This part carries a track idler's axle and moves it to tension the track. Its datum is the axle's centre, on the upright steel face along which the part slides.

The axle is 20 mm in diameter. A 28 mm collar on it presses the part against the face when an inboard nut is tightened. The face reaches from 39 mm ahead of the axle's middle position to 61 mm behind it, and from 23 mm below to 39 mm above. Travel is 15 mm each way.

An M12 screw, turning in a fixed lug behind, runs parallel to the travel, 20 mm above the axle and 10 mm out from the face. In the middle position its tip is 13 mm behind the axle. The track pulls the axle rearward with up to 1.6 kN, 94 mm out from the face. Mud. 400 a year.

The pull tries to tip the block about its rear edge, with a moment of 1,600 x 94 = 150 N m. So the block is lopsided: it reaches 44 mm behind the axle and only 18 mm ahead. The nut then has to hold 150 / 0.044 = 3.4 kN. With 18 mm at the rear it would be 8.3 kN. At both ends of the travel the block stays on its face.

It is 62 x 50 x 20 mm, sawn from bright S355 flat bar, whose faces are already good enough to slide. Only drilling, reaming and tapping remain, and then zinc plating with black passivation, so that face and thread don't rust fast in the mud. The thickness puts the screw, 10 mm from the face, at its middle.

The M12 thread fills the rear 26 mm. With the block fully forward, 16 mm of the screw is still engaged. Ahead of the thread the hole opens to 13 mm, so that the tip runs free when the block moves back. The axle's bore is 20 mm, chamfered on both sides.

CAD program (build123d, mm):

```python
"""Axle block. About the axle; y is up and z runs across from its middle."""

from build123d import *

CARCASS, LUG_H = 8, 27
CROWN_H = 16
IDLER_D = 214
TREAD_OUT, CROWN_IN = CARCASS / 2 + LUG_H, CARCASS / 2 + CROWN_H
IDLER_PITCH_R = IDLER_D / 2 + CROWN_IN
IDLER_Z = IDLER_PITCH_R + TREAD_OUT
WHEEL_BEARING = (20, 47, 14)  # 6204, sealed on both sides
AXLE_D = WHEEL_BEARING[0]
BLOCK_X, BLOCK_Z, BLOCK_T, BLOCK_THREAD_L = (-18, 44), (-18, 32), 20, 26  # from the axle
TENSION_Z = 178
TENSION_THREAD = (12, 1.75)
M12_WASHER = (13, 24, 2.5)

with BuildPart() as block:
    with Locations((BLOCK_X[0], BLOCK_Z[0])):
        Box(BLOCK_X[1] - BLOCK_X[0], BLOCK_Z[1] - BLOCK_Z[0], BLOCK_T, align=(Align.MIN, Align.MIN, Align.CENTER))
    with Locations((0, 0, BLOCK_T / 2), Location((0, 0, -BLOCK_T / 2), (180, 0, 0))):
        CounterSinkHole(AXLE_D / 2, AXLE_D / 2 + 1, counter_sink_angle=90)
    with Locations(Location((BLOCK_X[0], TENSION_Z - IDLER_Z, 0), (0, -90, 0))):
        CounterBoreHole(TENSION_THREAD[0] / 2, M12_WASHER[0] / 2, BLOCK_X[1] - BLOCK_X[0] - BLOCK_THREAD_L)

result = block.part
```
